- Job: hold the root of a drone's side arm between two deck plates, without play.
- The root is a round shank of 48 mm with a shoulder that seats on the outer end of this part.
- The plates are flat and 60 mm apart. Four M5 bolts go through both, ±14 mm along the arm and ±29.5 mm across it, measured from this part's middle.
- The arm must not turn in its seat. An M4 screw, square to the upper plate and in the middle, is available for that; its 7 mm head fits a hole in the plate.
- Worst load: 210 N of lift, 751 mm outboard of the middle.
- Spray, dust and rinsing.
- 2,000 a year.

The plate bolts can do the gripping as well, if the collar gives when they squeeze it. So the block has a 48 mm bore and a 2 mm slit on one side, and tightening the two bolts beside the slit closes it on the shank.

Its section is the same all along, which suits an extrusion in 6061-T6. Hollows beside the bore save mass and leave about 2.5 mm round it. Each 44 mm length is sawn off, faced to 60 mm, bored, slit and drilled.

The moment is 210 N x 0.751 m = 158 N m. Spread over a 48 x 44 mm seat, it presses with about 10 MPa at the ends, which aluminium bears easily.

The M4 thread breaks through into the bore, so the screw enters the shank and fixes its angle. A 0.5 mm lead-in at the outer end helps the shank in.

The model, in CadQuery:

```python
"""Arm collar."""

import cadquery as cq

SHANK_R = 24
FRAME_GAP = 60
COLLAR_L = 44
COLLAR_HALF = 35.5
COLLAR_BOLTS, COLLAR_HOLE = [(x, y) for x in (-14, 14) for y in (-29.5, 29.5)], 5.2
LEAD_IN = 0.5  # of the bore
SLIT = 2

voids = (
    cq.Sketch()
    .rect(2 * COLLAR_HALF - 6, 51)
    .rect(2 * COLLAR_HALF, 8, mode="s")
    .circle(SHANK_R + 2.5, mode="s")
    .vertices()
    .fillet(1)
)

collar = (
    cq.Workplane("YZ")
    .rect(2 * COLLAR_HALF, FRAME_GAP)
    .circle(SHANK_R)
    .extrude(COLLAR_L / 2, both=True)
    .faces(">X")
    .edges("%CIRCLE")
    .chamfer(LEAD_IN)
)
collar = collar.cut(cq.Workplane("YZ").placeSketch(voids).extrude(COLLAR_L / 2, both=True))
collar = collar.cut(cq.Workplane("XY").box(2 * COLLAR_L, COLLAR_HALF, SLIT, centered=(True, False, True)))
collar = (
    collar.faces(">Z")
    .workplane(origin=(0, 0, 0))
    .pushPoints(COLLAR_BOLTS)
    .hole(COLLAR_HOLE)
)
collar = collar.faces(">Z").workplane(origin=(0, 0, 0)).hole(4, 10)  # limit screw

result = collar
```
